Forty times a year we need the disc that joins a tall camera mast to its slewing bearing and shows above the vehicle's deck. Its underside rests on a gear hub 120 mm across, with a spigot of 79.96 mm that stands up 3 mm; cables rise through the middle. Ten M5 cap screws on a 97 mm circle pass down through disc and hub into the bearing. On top lies the mast's flat foot plate, 266 mm across and 8 mm thick, held by six M10 bolts, 20 mm long, on a 234 mm circle. A rubber V-ring for a 254 mm seat, 6 mm high, must sit round the disc just above the deck and turn with it. The mast puts 220 N m of tilting moment on the joint, and rain-like drips are constant.

Everything here is round and concentric, so the disc is turned from 6061-T6 plate, then drilled and tapped, and anodised black against the wet.

The bore is 80 mm and drops over the hub's spigot, which centres the mast. The M5 heads must not touch the foot plate, so they lie in a recess 112 mm across and 6 mm deep. The lowest 6 mm of the rim is turned to 254 mm for the V-ring; above it a 266 mm lip backs the seal and matches the foot plate.

The disc is 14 mm thick. A 20 mm bolt through the 8 mm foot leaves 12 mm of thread, all within the disc. The tilting moment loads the worst M10 bolt with 4 × 220/(6 × 0.234) = 630 N. Outside the hub, where the disc has its full thickness, that bends it to about 17 MPa. The weakest place is the recess: its floor is only 8 mm thick, and where the mast pulls upward only the M5 heads hold it down. On their circle, less the ten 5.5 mm holes, each M10 bolt has (π × 97 − 10 × 5.5)/6 = 41.6 mm of floor, 68.5 mm inward of it, which bends to 630 × 68.5/(41.6 × 8²/6) = 97 MPa. 6061-T6 yields at about 240 MPa, so the floor holds.

The part in build123d (millimetres):

```python
"""Turntable disc."""

import math
from build123d import *

SLEW_BORE = 80
SLEW_INNER = 97
SLEW_HOLES = 10
DISC_D = 266
DISC_T = 14
DISC_SINK = 6
DISC_RECESS = 112
SEAL_SEAT = 254
SEAL_H = 6
FOOT_BOLT_R = 117
CLEAR = {3: 3.4, 4: 4.5, 5: 5.5, 6: 6.6, 8: 9, 10: 11}  # ISO 273, medium
HIGH = (Align.CENTER, Align.CENTER, Align.MAX)


def polar(radius, degrees):
    return radius * math.cos(math.radians(degrees)), radius * math.sin(math.radians(degrees))


def ring_of(diameter, count, z=0, start=0):
    return [Pos(*polar(diameter / 2, start + 360 * k / count), z) for k in range(count)]


def within(frames, places):
    return [frame * place for frame in frames for place in places]


def holes(places, diameter, depth):
    with Locations(*places):
        Cylinder(diameter / 2, depth, align=HIGH, mode=Mode.SUBTRACT)


def outline(*corners):
    """A face through corners (x, y), or (x, y, radius) where they are rounded."""
    points = [c[:2] for c in corners]
    turning = sum(a[0] * b[1] - b[0] * a[1] for a, b in zip(points, points[1:] + points[:1]))
    with BuildSketch() as face:
        Polygon(*(points if turning > 0 else points[::-1]), align=None)
        for x, y, radius in (c for c in corners if len(c) > 2):
            fillet(face.vertices().sort_by_distance((x, y, 0))[0], radius)
    return face.sketch


def section(*corners):
    """Half the section of a round piece, as (radius, z), ready to revolve about z."""
    return Plane.XZ * outline(*corners)


FOOT_BOLTS = ring_of(2 * FOOT_BOLT_R, 6)

r, seat, bore = DISC_D / 2, SEAL_SEAT / 2, SLEW_BORE / 2
with BuildPart() as table:
    revolve(section((bore + 0.5, 0), (seat - 1, 0), (seat, 1), (seat, SEAL_H), (r, SEAL_H), (r, DISC_T), (bore, DISC_T), (bore, 0.5)))
    holes(ring_of(SLEW_INNER, SLEW_HOLES, DISC_T), CLEAR[5], DISC_T)
    holes([Pos(0, 0, DISC_T)], DISC_RECESS, DISC_SINK)
    holes(within([Pos(0, 0, DISC_T)], FOOT_BOLTS), 10, DISC_T)

result = table.part
```
